The central body of a laboratory vacuum pump joins motor, pumping unit and oil tank. 3,000 a year.

Datum: shaft axis and front face; x across, y up, z negative toward the motor.

- Front, z = 0: tank on four M6 at x ±71.5, y 104 and -77.5.
- Pumping unit, 112 wide, y -73 to 62, seats at z -28: M6 studs at (±47, 55) and (±37, -52), 6 mm dowels at (±44, 0). Its gas inlet is 20 mm at (37, 36), its air inlet 4 mm at (-40, 38).
- Seal carrier, 38 mm with a 55 mm rim, enters from behind; rim seat at z -43, with three M4 on a 47 mm circle.
- A 50 mm coupling turns behind it; its set screw, at z -65.5, must be reachable.
- Rear, z -100: motor adaptor on four M6 at (±71, ±58), 6 mm dowels at (±67, 77).
- Top, y 114: G3/4 inlet at x 40, z -58; M12 air valve at x -40, z -61.
- Underside, y -86: M8 at x ±64, z -38 and -78.
- Sides, x ±77: a panel each (the pump's back at +x, its front at -x) on M5 at y 97 and -73, z -50. At -x also the air valve's M6 stop screw, y 98, and M5 air filter, y 64, both at z -61.
- Passages hold high vacuum; no coating inside them.

Vacuum passages run through thick metal here, so tightness chooses the process. Pressure die casting would leave pores that the drills open. I use gravity die casting in A356, then mill, bore and drill.

A 16 mm bulkhead divides the block. In front of it lies the 28 mm recess for the pumping unit, whose seat is machined 118 mm wide to clear the unit's 112. Behind it is the coupling room, cored with 2° of draft. Solid pads stay in this room wherever a thread or port needs depth, and side pockets thin the blocks beside the two top ports.

The inlet is two crossing 20 mm bores, one down from the G3/4 port and one back from the recess, so no core has to shape it. The carrier bore goes through the bulkhead, with a lead-in on the coupling side for its O-ring. A 6.8 mm hole in the floor lets a key reach the coupling's set screw and drains oil that drips there from the seal. The floor's draft falls another 1.2 mm from the hole to the rear face, so oil that misses the hole runs on into the motor adaptor. To let it out, the rear face must get a notch at x 0, 7 mm wide and 5 mm deep, milled from the room down through the underside. The adaptor's floor lies 6 mm below the room's and slopes back to this joint, so it drains there too. Paint is masked off bores and joints.

The model, in CadQuery:

```python
"""Housing."""

from math import cos, radians, sin, tan
import cadquery as cq

TOP = 114
BOTTOM = -86
HOUSING_L, HOUSING_HALF = 100, 77
RECESS, BULKHEAD = 28, 16
PORT_X, INLET_Z, BALLAST_Z = 40, -58, -61
ADAPTOR_T, COLLAR_T = 22, 11
ADAPTOR_SCREWS = [(x, y) for x in (-71, 71) for y in (-58, 58)]
ADAPTOR_DOWELS = [(67, 77), (-67, 77)]
PANEL_SCREWS = (97, -73)
BOX_HALF = 66
BOX_WALL = 3.5
BOX_BOTTOM = -82
BOX_SCREWS = [(x, y) for x in (-71.5, 71.5) for y in (104, -77.5)]
G34, G34_DRILL, PORT_L = 26.44, 24.5, 12  # G3/4, ISO 228-1
SEAT_D, SEAT_DEPTH = 33, 1.9
PORT_BORE = 20
RUNNER_Y = 64
RUNNER_SCREWS = (-78, -38)
STACK_HALF, DECK, KEEL = 56, 62, -73
STUDS = [(-47, 55), (47, 55), (-37, -52), (37, -52)]
DOWELS = [(-44, 0), (44, 0)]
DOWEL_TIGHT = 5.98
DOWEL_IN = 8
INLET_WAY, BALLAST_WAY = (37, 36), (-PORT_X, 38)
CARRIER_D = 38
CARRIER_RIM = 55
CARRIER_AT = 1 - RECESS - BULKHEAD
CARRIER_SCREWS = [(23.5 * cos(radians(a)), 23.5 * sin(radians(a))) for a in (90, 210, 330)]
KNOB_D = 44
STEM_BORE, STEM_BORE_DEPTH, STEM_THREAD, STEM_SEAT, STEM_SEAT_D = 16, 25.5, 12, 54, 6
STEM_STOP = 16
STEM_STOP_D = 6
STEM_STOP_SINK = 15.5
STEM_AIR = 50
STRAINER_SEAT, FILTER_FLOOR = 22, 53
SHAFT_L = 40
MOTOR_AT = -HOUSING_L - ADAPTOR_T - COLLAR_T
HUB_L = 25
HUB_GAP = 15
MOTOR_HUB_AT = MOTOR_AT + SHAFT_L - HUB_L
PUMP_HUB_AT = MOTOR_HUB_AT + 2 * HUB_L + HUB_GAP
PITCH = {4: 0.7, 5: 0.8, 6: 1, 8: 1.25}
TAP_DRILL = {4: 3.3, 5: 4.2, 6: 5, 8: 6.8, 12: 10.2}
DRILL_POINT = 0.182  # of the diameter, at 140 degrees
LEAD = tan(radians(30))  # slope of lead-ins
WAY = {"+X": (1, 0, 0), "-X": (-1, 0, 0), "+Y": (0, 1, 0), "-Y": (0, -1, 0), "+Z": (0, 0, 1), "-Z": (0, 0, -1)}


def on(z, *points):
    return [(x, y, z) for x, y in points]


# kind, way, at, d, depth
HOUSING_CUTS = {
    "oil box screws": ("tap", "+Z", on(0, *BOX_SCREWS), 6, 16),
    "stack studs": ("tap", "+Z", on(-RECESS, *STUDS), 6, 13),
    "stack dowels": ("ream", "+Z", on(-RECESS, *DOWELS), DOWEL_TIGHT, DOWEL_IN),
    "carrier bore": ("bore", "+Z", on(-RECESS, (0, 0)), CARRIER_D, BULKHEAD),
    "carrier seat": ("mill", "-Z", on(CARRIER_AT - 4, (0, 0)), CARRIER_RIM + 1, 4),
    "carrier lead-in": ("lead", "-Z", on(CARRIER_AT, (0, 0)), CARRIER_D, 1.5),
    "carrier screws": ("tap", "-Z", on(CARRIER_AT - 1, *CARRIER_SCREWS), 4, 10.5),
    "inlet passage": ("drill", "+Z", on(-RECESS, INLET_WAY), PORT_BORE, -INLET_Z - RECESS),
    "ballast passage": ("drill", "+Z", on(-RECESS, BALLAST_WAY), 5, -BALLAST_Z - RECESS),
    "adaptor screws": ("tap", "-Z", on(-HOUSING_L, *ADAPTOR_SCREWS), 6, 15),
    "adaptor dowels": ("ream", "-Z", on(-HOUSING_L, *ADAPTOR_DOWELS), DOWEL_TIGHT, DOWEL_IN),
    "stop screw counterbore": ("flat", "-X", [(-HOUSING_HALF, TOP - STEM_STOP, BALLAST_Z)], 11, STEM_STOP_SINK),
    "stem stop screw": ("tap", "-X", [(STEM_STOP_SINK - HOUSING_HALF, TOP - STEM_STOP, BALLAST_Z)], STEM_STOP_D, 17),
    "ballast filter": ("tap", "-X", [(-FILTER_FLOOR, TOP - STEM_AIR, BALLAST_Z)], 5, 10),
    "ballast air vent": ("drill", "-X", [(-HOUSING_HALF, 0, BALLAST_Z)], 6.8, 14),
    "drain and set screw access": ("drill", "-Y", [(0, BOTTOM, PUMP_HUB_AT - HUB_L / 2)], 6.8, 14),
    "inlet bore": ("flat", "+Y", [(PORT_X, TOP, INLET_Z)], PORT_BORE, TOP - INLET_WAY[1] + 8),
    "strainer seat": ("flat", "+Y", [(PORT_X, TOP, INLET_Z)], G34_DRILL, STRAINER_SEAT),
    "inlet ring seat": ("flat", "+Y", [(PORT_X, TOP, INLET_Z)], SEAT_D, SEAT_DEPTH),
    "inlet thread": ("thread", "+Y", [(PORT_X, TOP, INLET_Z)], G34, PORT_L + 3),
    "ballast seat": ("drill", "+Y", [(-PORT_X, TOP - STEM_SEAT, BALLAST_Z)], STEM_SEAT_D, TOP - STEM_SEAT - BALLAST_WAY[1] + 2),
    "ballast chamber": ("drill", "+Y", [(-PORT_X, TOP, BALLAST_Z)], TAP_DRILL[STEM_THREAD], STEM_SEAT),
    "stem bore": ("bore", "+Y", [(-PORT_X, TOP, BALLAST_Z)], STEM_BORE, STEM_BORE_DEPTH),
    "knob spot face": ("flat", "+Y", [(-PORT_X, TOP, BALLAST_Z)], KNOB_D, 0.5),
    "stem lead-in": ("lead", "+Y", [(-PORT_X, TOP, BALLAST_Z)], STEM_BORE, 2),
    "stem thread": ("thread", "+Y", [(-PORT_X, TOP - STEM_BORE_DEPTH, BALLAST_Z)], STEM_THREAD, 20),
    "runner screws": ("tap", "-Y", [(x, BOTTOM, z) for x in (-RUNNER_Y, RUNNER_Y) for z in RUNNER_SCREWS], 8, 16),
    "back panel screws": ("tap", "+X", [(HOUSING_HALF, y, -HOUSING_L / 2) for y in PANEL_SCREWS], 5, 10),
    "front panel screws": ("tap", "-X", [(-HOUSING_HALF, y, -HOUSING_L / 2) for y in PANEL_SCREWS], 5, 10)}


def hole_tool(kind, d, depth):
    """The solid a hole takes out, revolved, with its mouth at the origin and its end down -Z."""
    if kind == "lead":
        side = [(d / 2 + depth * LEAD, 0), (d / 2, -depth)]
    else:
        side = [(d / 2, 0), (d / 2, -depth)]
    if kind == "tap":
        drill, end = TAP_DRILL[d] / 2, depth + 3 * PITCH[d]
        side += [(drill, -depth), (drill, -end)]
        depth = end
    if kind == "ream":
        d = round(d - 0.2, 1)
        side += [(d / 2, -depth), (d / 2, -depth - 1)]
        depth += 1
    if kind in ("drill", "ream"):
        depth += DRILL_POINT * d
    profile = [(0, 0), *side, (0, -depth)]
    return cq.Workplane("XZ").polyline(profile).close().revolve(360, (0, 0), (0, 1)).val()


def cut_holes(body, table):
    """Takes the features of a hole table out of the body."""
    for kind, way, at, d, depth in table.values():
        tool = hole_tool(kind, d, depth)
        for p in at:
            body = body.cut(cq.Workplane(obj=tool.moved(cq.Plane(p, normal=WAY[way]).location)))
    return body


def rounded_block(plane, length, width, r, height, taper):
    """A rounded rectangle raised from a plane, with draft."""
    profile = cq.Sketch().rect(length, width).vertices().fillet(r)
    block = cq.Workplane("XY").placeSketch(profile).extrude(height, taper=taper)
    return cq.Workplane(obj=block.val().moved(plane.location))


def slab(x0, x1, y0, y1, r, z, way, height, taper=2):
    """A rounded block by its edges, going up or down from z."""
    plane = cq.Plane(((x0 + x1) / 2, (y0 + y1) / 2, z), (1, 0, 0), WAY[way])
    return rounded_block(plane, abs(x1 - x0), y1 - y0, r, height, taper)


def coupling_room():
    """The cast coupling room with its pads"""
    floor = -RECESS - BULKHEAD
    room = slab(-69, 69, BOTTOM + 10, TOP - 9, 8, -HOUSING_L - 2, "+Z", HOUSING_L + 2 + floor)
    pads = [(19, 80, 18, TOP, 34), (-80, -26, 24, TOP, 34), (-80, 80, 88, TOP + 9, 16)]
    for s in (-1, 1):
        pads += [(s * 57, s * 90, 46, 87, 60), (s * 54, s * 90, BOTTOM - 9, -46, 60), (s * 30, s * 80, BOTTOM, -38, 8)]
    for *edges, height in pads:
        room = room.cut(slab(*edges, 6, floor, "-Z", height))
    return room.faces(">Z").edges().fillet(2)


def oil_recess():
    """The cast oil recess"""
    recess = slab(BOX_WALL - BOX_HALF, BOX_HALF - BOX_WALL, BOX_BOTTOM + BOX_WALL, TOP - 9, 12, 2, "-Z", RECESS)
    return recess.faces("<Z").edges().fillet(2)


def side_pocket(way):
    """Cores out the block beside a port, behind the side panel"""
    x, low, bottom = {"+X": (59, 28, "<X"), "-X": (-FILTER_FLOOR, 34, ">X")}[way]
    plane = cq.Plane((x, (low + 88) / 2, -55), WAY["+Y"], WAY[way])
    pocket = rounded_block(plane, 88 - low, 38, 6, 60, -2)
    return pocket.faces(bottom).edges().fillet(3)


STACK_SEAT = (-STACK_HALF - 3, STACK_HALF + 3, KEEL - 2, DECK + 4, 10)

part = (
    cq.Workplane("XY", origin=(0, (TOP + BOTTOM) / 2, -HOUSING_L))
    .box(2 * HOUSING_HALF, TOP - BOTTOM, HOUSING_L, centered=(True, True, False))
    .cut(coupling_room())
    .cut(oil_recess())
    .cut(side_pocket("+X"))
    .cut(side_pocket("-X"))
    .cut(slab(*STACK_SEAT, 0, "-Z", RECESS, taper=0))
)
part = cut_holes(part, HOUSING_CUTS)

# arrow and inlet label recesses
labels = cq.Workplane("XZ", origin=(0, TOP, -89)).pushPoints([(4, 0), (45, 0)]).slot2D(20, 10).extrude(1)

result = part.cut(labels)
```
